- Holds a whip antenna out beside the satellite receiver on top of a field robot's mast.
- All radii are from the mast's axis. The top plate ends at 103 mm and has M5 threads at 70 and 92 mm.
- The receiver hangs over the plate: its underside is 13 mm up and 68 mm in radius, and it widens to 95 mm.
- The whip stands upright at 170 mm. It has an M8 stud 10 mm long and a base 34 mm across; its cable comes from below.
- The whip is 398 mm tall and weighs 90 g. Leaves may drag its tip with 20 N in any direction.
- Two per robot, so 20 a year; outdoors, with constant shaking.

Leaves on the whip decide the section: 20 N at 398 mm makes 8 N·m, which the arm carries all the way to its screws. A flat bar of 28 × 8 mm is weakest across the whip's M8 hole, where 20 mm of width remain: 8000 / 213 = 38 MPa, low enough for years of shaking.

The 8 mm thickness also gives the stud a full diameter of thread, so no nut is needed beside the cable. Under the receiver, the arm with low button heads on it stays below 11 mm, inside the 13 mm gap.

The arm runs from 60 to 190 mm radius. That leaves 10 mm behind the inner screw's axis and 20 mm beyond the whip's axis, enough for its base lengthwise; sideways the base overhangs by 3 mm on each edge. Two 5.5 mm holes stop it from turning. It is laser-cut from 5052 aluminium with 8 mm corner radii, and the M8 hole is tapped.

The model, in FreeCAD:

```python
"""Antenna arm."""

import FreeCAD as App
import Part
from FreeCAD import Vector

WALL = 8
PAD = 20
CLEAR = {3: 3.4, 4: 4.5, 5: 5.5, 6: 6.6, 8: 9, 10: 11, 12: 13.5}
ARM_BOLTS = (70, 92)
ARM_REACH = 170


def holes(shape, points, d, depth=PAD):
    """Cuts the holes out, so deep to each side of the XY plane."""
    return shape.cut([Part.makeCylinder(d / 2, 2 * depth, Vector(x, y, -depth)) for x, y in points])


def block(x, y, z, radius):
    """A block between these limits, with rounded upright edges."""
    solid = Part.makeBox(x[1] - x[0], y[1] - y[0], z[1] - z[0], Vector(x[0], y[0], z[0]))
    upright = [e for e in solid.Edges if e.BoundBox.ZLength > (z[1] - z[0]) / 2]
    return solid.makeFillet(radius, upright)


arm = block((ARM_BOLTS[0] - 10, ARM_REACH + 20), (-14, 14), (0, WALL), 8)
arm = holes(arm, [(r, 0) for r in ARM_BOLTS], CLEAR[5])
arm = holes(arm, [(ARM_REACH, 0)], 8)

result = arm
Part.show(result)
```
